Between the hot can of a small electric gold melting furnace and the sheet-steel base that holds its controls, a shield must keep radiant heat off the base. It rests on five ceramic pillars, 10 mm across and 9 mm high, and carries the flat-bottomed can, 144 mm across; from the can's axis, M4 screws rise through the pillars into the can at 36 mm to each side and 50 mm to front and rear, and at 15 mm left and 55 mm back, while a 6 mm thermocouple rises on the axis and 8 mm ceramic sleeves pass at 38.75 mm right, 3 mm forward and at 53.75 mm right, 3 mm back. It bears a 35 N crucible besides the can, and a 30 N knock on the open lid about 380 mm above it, is earthed through the can, and is needed 2,000 times a year.

A flat sheet is enough here, because the can's floor lies on it and the pillars stand directly below. The knock gives 30 × 0.38 = 11.4 N·m, or at worst, from the side, about 79 N at each pillar of a row with the rows 72 mm apart, and the sheet passes that on in compression.

I take 1.5 mm galvanised steel, laser cut. At 154 × 160 mm it reaches 5 mm past the can at the sides and 8 mm at front and rear, so the base does not see the can's floor. The top is powder coated, with bare seats at the screws for the earth contact. The underside stays bright: bare zinc radiates less heat onto the base than paint would, and still keeps off rust.

Three 9 mm holes pass the thermocouple and the sleeves, with 0.5 mm round each sleeve. Five 4.5 mm holes clear the M4 screws.

CAD program (build123d, mm):

```python
"""Raised plate."""

from build123d import *

M4_CLEAR = 4.5
PLATE_W = 154
PLATE_D = 160
PLATE_T = 1.5
PILLAR_PITCH = (72, 100)
CAN_EARTH = (-15, 55)
BORE_R = 31.5
CHAMBER_WALL = 5
WIRE = 1
TAIL_BEND = 3
LEAD_D = 2.5
LEAD_PITCH = 15
PASSAGE = 9  # holes for thermocouple and sleeves
CHAMBER_R = BORE_R + CHAMBER_WALL
COIL_R = CHAMBER_R + WIRE / 2
LAP_OFFSET = (WIRE + LEAD_D) / 2
LEADS = [(COIL_R + LAP_OFFSET, -TAIL_BEND), (COIL_R + LAP_OFFSET + LEAD_PITCH, TAIL_BEND)]
PILLARS = [(x * PILLAR_PITCH[0] / 2, y * PILLAR_PITCH[1] / 2) for x in (-1, 1) for y in (-1, 1)] + [CAN_EARTH]


def service_holes(pillar_hole):
    """The plate's holes for the M4 screws, the thermocouple and the ceramic sleeves."""
    with BuildSketch() as holes:
        with Locations((0, 0), *LEADS):
            Circle(PASSAGE / 2)
        with Locations(*PILLARS):
            Circle(pillar_hole / 2)
    return holes.sketch


with BuildPart() as plate:
    with BuildSketch():
        RectangleRounded(PLATE_W, PLATE_D, PLATE_T)
        add(service_holes(M4_CLEAR), mode=Mode.SUBTRACT)
    extrude(amount=PLATE_T)

result = plate.part
```
